This hollow shaft carries a motor's drive along a robot's forearm to the wrist, at up to 3,510 rpm with 11 Nm at peak, reversing. Measured from its rear end, a journal with a 49.95 mm bore grips the first 40 mm, and a gear with a 50 mm keyed socket receives the front between 1,048 and 1,108 mm. Their bearings lie 12 mm behind the datum and at 1,063 mm. Two more shafts turn inside, together 4.4 kg/m; their steady, a 40 mm body on O-rings sized for a 41 mm bore, sits at 530 to 550 mm and goes in from the front. The forearm is dry inside. One per robot, 300 a year.

Stiffness against whirling settles the section. A tube of 50.8 x 41 mm weighs 5.5 kg/m and, over a span of 1.075 m, whirls near 6,900 rpm. Even if it carried both inner shafts whole, that would be about 5,100 rpm, still above 3,510.

Drawn 42CrMo4 tube is sawn to 1,106 mm and only its ends are ground. It is ordered by outside diameter and bore, because the steady's O-rings depend on the bore.

The rear seat is 50.02 mm, 0.07 mm larger than the journal's bore. The fit presses with some 20 N/mm² and could pass about 300 Nm, so it needs no key. The front is ground to 49.96 mm and slides into the socket. Its keyway is 6 mm wide and 2 mm deep, which leaves 2.5 mm of wall. A cone in the front mouth, 2 mm long and 0.5 mm wider all round, leads the O-rings in.

CAD program (build123d, mm):

```python
"""A4 shaft. Z runs forward along it, and its rear end lies at z = -280."""

import math
from collections import namedtuple
from build123d import *

EXTENSION = 400
FOREARM = 820 + EXTENSION
LEAD_IN = 0.5
PLAY = 0.04
TIGHT = 0.01  # half of the rear seat's oversize


def polar(r, angle):
    return r * math.cos(math.radians(angle)), r * math.sin(math.radians(angle))


def across_x(x, way=1, y=0, z=0):
    return Plane((x, y, z), (0, 1, 0), (way, 0, 0))


TRACK_CORNER = 5.5
REAR_BEARING = -300
SPUR_MODULE = 1.5
SPUR_TEETH = 70
IDLER_TEETH = 86
IDLER_X = -SPUR_MODULE * (SPUR_TEETH + IDLER_TEETH) / 2
CROSS_X = 2 * IDLER_X


def wrap(circles, inset=0):
    """The face inside a band laid anticlockwise round circles (x, y, r); a negative radius is a hollow."""
    circles = [(Vector(x, y), r - inset) for x, y, r in circles]
    normals = [math.degrees(math.atan2((b - a).Y, (b - a).X) - math.acos((r - s) / (b - a).length))
               for (a, r), (b, s) in zip(circles, circles[1:] + circles[:1])]
    edges = []
    for k, (centre, r) in enumerate(circles):
        arrive, leave = normals[k - 1], normals[k]
        turn = (leave - arrive) % 360 if r > 0 else -((arrive - leave) % 360)
        after, s = circles[(k + 1) % len(circles)]
        edges.append(Edge.make_three_point_arc(*(centre + polar(r, arrive + turn * t) for t in (0, 0.5, 1))))
        edges.append(Edge.make_line(centre + polar(r, leave), after + polar(s, leave)))
    return Face(Wire(edges))


def sector(r, middle, half, width, corner=TRACK_CORNER):
    """The circles round a square-ended bar that is bent about the origin."""
    outer, inner = r + width / 2, r - width / 2
    centres = [math.hypot(outer - corner, corner), math.hypot(inner + corner, corner)]
    end = lambda way: [(*polar(at, middle + way * (half - math.degrees(math.asin(corner / at)))), corner) for at in centres[::way]]
    return [(0, 0, outer), *end(1), (0, 0, -inner), *end(-1)]


def prism(circles, z0, z1, plane=Plane.XY, draft=0):
    with BuildPart(mode=Mode.PRIVATE) as body:
        extrude(wrap(circles), z1 - z0, dir=(0, 0, 1), taper=draft)
    return plane.offset(z0).location * body.part


def spun(points, plane=Plane.XY):
    """A body of revolution about the plane's normal, from corners (r, z) or (r, z, radius)."""
    with BuildPart(mode=Mode.PRIVATE) as body:
        with BuildSketch(Plane.XZ) as half:
            Polygon(*[p[:2] for p in points], align=None)
            for r, z, radius in (p for p in points if len(p) == 3):
                fillet(half.vertices().sort_by_distance((r, z))[0], radius)
        revolve(axis=Axis.Z)
    return plane.location * body.part


def rod(d, z0, z1, plane=Plane.XY, bore=0, draft=0):
    return spun([(bore / 2, z0), (d / 2, z0), (d / 2 - abs(z1 - z0) * math.tan(math.radians(draft)), z1), (bore / 2, z1)], plane)


def block(x0, x1, y0, y1, z0, z1, edge=0):
    box = Solid.make_box(x1 - x0, y1 - y0, z1 - z0, Plane((x0, y0, z0)))
    return box.chamfer(edge, None, box.edges()) if edge else box


Cut = namedtuple("Cut", "kind plane spots d depth above cored pitch", defaults=[0])


def slotted(plane, start, end, width, depth):
    return Cut("slot", plane, [start, end], width, depth, 0, 0)


def pilot_drill(cut):
    """Diameter and full depth of the drill that opens a hole."""
    if cut.kind == "tap":
        return round(cut.d - cut.pitch, 1), cut.depth + 2 * cut.pitch
    if cut.kind == "ream":
        return round(cut.d - (0.2 if cut.d <= 13 else 0.5), 1), cut.depth + cut.cored
    return cut.d, cut.depth


def cutters(cut):
    """What a feature takes away."""
    r, top = cut.d / 2, cut.above
    if cut.kind == "skim":
        (x0, y0), (x1, y1) = cut.spots
        return [cut.plane.location * block(x0, x1, y0, y1, 0, top)]
    if cut.kind == "spigot":
        return [rod(cut.d, 0, top, cut.plane, cut.cored)]
    if cut.kind == "back":
        return [rod(cut.d, -cut.depth - top, -cut.depth, cut.plane, cut.cored)]
    if cut.kind in ("groove", "trench"):
        return [rod(cut.d, -cut.depth, top - cut.depth, cut.plane, cut.cored * (cut.kind == "trench"))]
    if cut.kind == "slot":
        return [prism([(*end, r) for end in cut.spots], -cut.depth, 0, cut.plane)]
    if cut.kind == "track":
        return [prism(sector(*cut.spots, cut.d), -cut.depth, 0, cut.plane)]
    side = [(r + LEAD_IN, 0), (r, -LEAD_IN), (r, -cut.depth)] if cut.kind == "seat" else [(r, top), (r, -cut.depth)]
    floor = -cut.depth
    if cut.kind in ("drill", "ream", "tap"):
        d, depth = pilot_drill(cut)
        side += [(d / 2, -cut.depth), (d / 2, -depth)] * (cut.kind != "drill")
        floor = -depth - d / 2 / math.tan(math.radians(59))
    tool = spun([(0, top), *dict.fromkeys(side), (0, floor)])
    return [cut.plane.location * Pos(*spot) * tool for spot in cut.spots]


def machine(*cuts):
    """Takes the features off the part that is being built."""
    holes = ("drill", "ream", "tap")
    for stage in ([c for c in cuts if c.kind not in holes], [c for c in cuts if c.kind in holes]):
        if stage:
            add([tool for cut in stage for tool in cutters(cut)], mode=Mode.SUBTRACT)


Turned = namedtuple("Turned", "start outside inside edge", defaults=((), LEAD_IN))


def contour(piece, inside=False):
    """The corners (r, z) of a turned piece's outside or bore, with every proud edge chamfered."""
    steps = (piece.inside or [(0, piece.outside[-1][1])]) if inside else piece.outside
    way, z, points = -1 if inside else 1, piece.start, []
    for k, (d, end) in enumerate(steps):
        proud = [d > 0 and (not 0 <= j < len(steps) or way * (d - steps[j][0]) > 2 * piece.edge) for j in (k - 1, k + 1)]
        r, c = d / 2, piece.edge
        ramp = k > 0 and abs(d - steps[k - 1][0]) < 0.1 < c
        points += [(r - way * c, z), (r, z + c)] if proud[0] else [(r, z + ramp)]
        points += [(r, end - c), (r - way * c, end)] if proud[1] else [(r, end)]
        z = end
    return points


def turned(piece, cuts=(), grooves=(), keyway=None):
    """grooves: (diameter, from, to) for rings; keyway: (width, height from the axis), right through the bore."""
    with BuildPart() as part:
        add(spun(contour(piece) + contour(piece, inside=True)[::-1]))
        for d, z0, z1 in grooves:
            add(rod(d + 8, z0, z1, bore=d), mode=Mode.SUBTRACT)
        if keyway:
            add(block(0, keyway[1], -keyway[0] / 2, keyway[0] / 2, piece.start, piece.outside[-1][1]), mode=Mode.SUBTRACT)
        machine(*cuts)
    return part.part


KEY = {12: (4, 4, 2.5), 15: (5, 5, 3), 19: (6, 6, 3.5), 25: (6, 4, 2), 30: (6, 4, 2), 32: (10, 8, 5), 35: (6, 4, 2), 50: (6, 4, 2)}


def key_seat(d, middle, length):
    width, _, depth = KEY[d]
    return slotted(across_x(d / 2 + 0.5, z=middle), (0, (width - length) / 2), (0, (length - width) / 2), width, depth + 0.5)


CROSS_AT = FOREARM + CROSS_X
STEADY_AT = 250
Shaft = namedtuple("Shaft", "d stock bore start end shoulders keys over")  # over: the seats' oversize
A4_SHAFT = Shaft(50, 50.8, 41, REAR_BEARING + 20, CROSS_AT - 160, (REAR_BEARING + 62, CROSS_AT - 224), [(50, CROSS_AT - 180, 16)], 2 * TIGHT)
SHAFT_LEAD_IN, MOUTH = 0.8, (0.5, 2)  # the steady's O-rings go in over the cone in the front mouth


def shaft_steps(shaft):
    """Diameter and end of each ground seat, with the drawn stock between them."""
    rear, front = shaft.shoulders
    steady_seat = [(shaft.d + shaft.over, front + 5)] * (front == STEADY_AT)
    return [(shaft.d + shaft.over, rear), (shaft.stock, front), *steady_seat, (shaft.d - PLAY, shaft.end)]


def mouth_cone(shaft):
    """The ends (r, z) of the cone in a tube's bore."""
    z, way = (shaft.end, -1) if shaft is A4_SHAFT else (shaft.start, 1)
    return [(shaft.bore / 2 + MOUTH[0], z), (shaft.bore / 2, z + way * MOUTH[1])][::way]


shaft = A4_SHAFT

with BuildPart() as part:
    add(turned(Turned(shaft.start, shaft_steps(shaft), [(shaft.bore, shaft.end)], 0.02)))
    for z, way, d in ((shaft.start, 1, shaft.d + shaft.over), (shaft.end, -1, shaft.d - PLAY)):
        add(spun([(d / 2 - SHAFT_LEAD_IN, z), (d / 2 + 1, z), (d / 2 + 1, z + way * (SHAFT_LEAD_IN + 1))]), mode=Mode.SUBTRACT)
    if shaft.bore:
        a, b = mouth_cone(shaft)
        add(spun([(0, a[1]), a, b, (0, b[1])]), mode=Mode.SUBTRACT)
    machine(*(key_seat(*key) for key in shaft.keys))

result = part.part
```
